Four spring-steel discs, each 1.52 mm thick, carry 4,775 N m from an engine's flywheel to an alternator's hub. Bolt heads directly on such thin discs would press on small spots, so something must spread their load.

- The discs have a bore of 170 mm and eight 20.5 mm holes on a 250 mm circle.
- Behind them is the hub's flange, 296 mm across with its edge rounded by 2 mm, and with M20 threads. A nose on the hub, 169.9 mm across, centres the discs.
- Eight M20 bolts come from the front, each tightened to about 125 kN. Their heads are 30 mm across flats.
- In front, the flywheel has a pocket 340 mm across and 44 mm deep, measured from the discs. Bolt heads 12.5 mm high must fit in it too.
- Everything turns together at 1,800 rpm.
- One is needed for each of 100 sets a year.

The task is to spread eight point loads over more of the discs. A flat ring does it, laser cut from 6.35 mm S235 and blackened. No surface needs machining.

Its outside diameter is 296 mm, the same as the hub's flange. The discs are thus gripped to within 2 mm of the same radius on both faces. The bore of 200 mm clears the hub's nose by 15 mm all round.

That leaves about 34,600 mm² of contact after the holes. The bolts press on it with 8 × 125,000 / 34,600 = 29 MPa on average. A head bearing directly on a disc would have about 295 mm², or 125,000 / 295 = 424 MPa.

The pressure under the ring is not even, though. The bolts stand 96 mm apart, and through 6.35 mm of steel a head's load widens only from about 28 mm to 35.5 mm across, taken at 30° to the bolt's axis. That is about 645 mm² round each hole, or 125,000 / 645 = 194 MPa: less than half of what a bare head would give, but well above the average.

The eight holes are 21 mm, slightly wider than those in the discs, so the ring slips over the bolts and leaves the centring to the hub. With bolt heads it takes 19 mm of the pocket's 44 mm depth, and it clears the pocket's wall by 22 mm.

The model, in FreeCAD:

```python
"""Disc clamp ring."""

import math

import FreeCAD as App
import Part
from FreeCAD import Vector


def bolt_circle(x, diameter, count, start=None):
    """Points round the x axis, astride the centre lines unless a start angle is given."""
    start = 180 / count if start is None else start
    angles = [math.radians(start + 360 * k / count) for k in range(count)]
    return [Vector(x, diameter / 2 * math.cos(a), diameter / 2 * math.sin(a)) for a in angles]


PLATE = 6.35
X = Vector(1, 0, 0)
HUB_BOLTS = bolt_circle(0, 250, 8)


def drill(shape, points, way, diameter, reach=10):
    """Holes through all that lies within reach of each point."""
    return shape.cut([Part.makeCylinder(diameter / 2, 2 * reach, p - way * reach, way) for p in points])


def ring(xs, inside, outside):
    base = Vector(xs[0], 0, 0)
    length = xs[1] - xs[0]
    return Part.makeCylinder(outside / 2, length, base, X).cut(Part.makeCylinder(inside / 2, length, base, X))


piece = ring((-PLATE, 0), 200, 296)
piece = drill(piece, HUB_BOLTS, X, 21)

result = piece
Part.show(result)
```
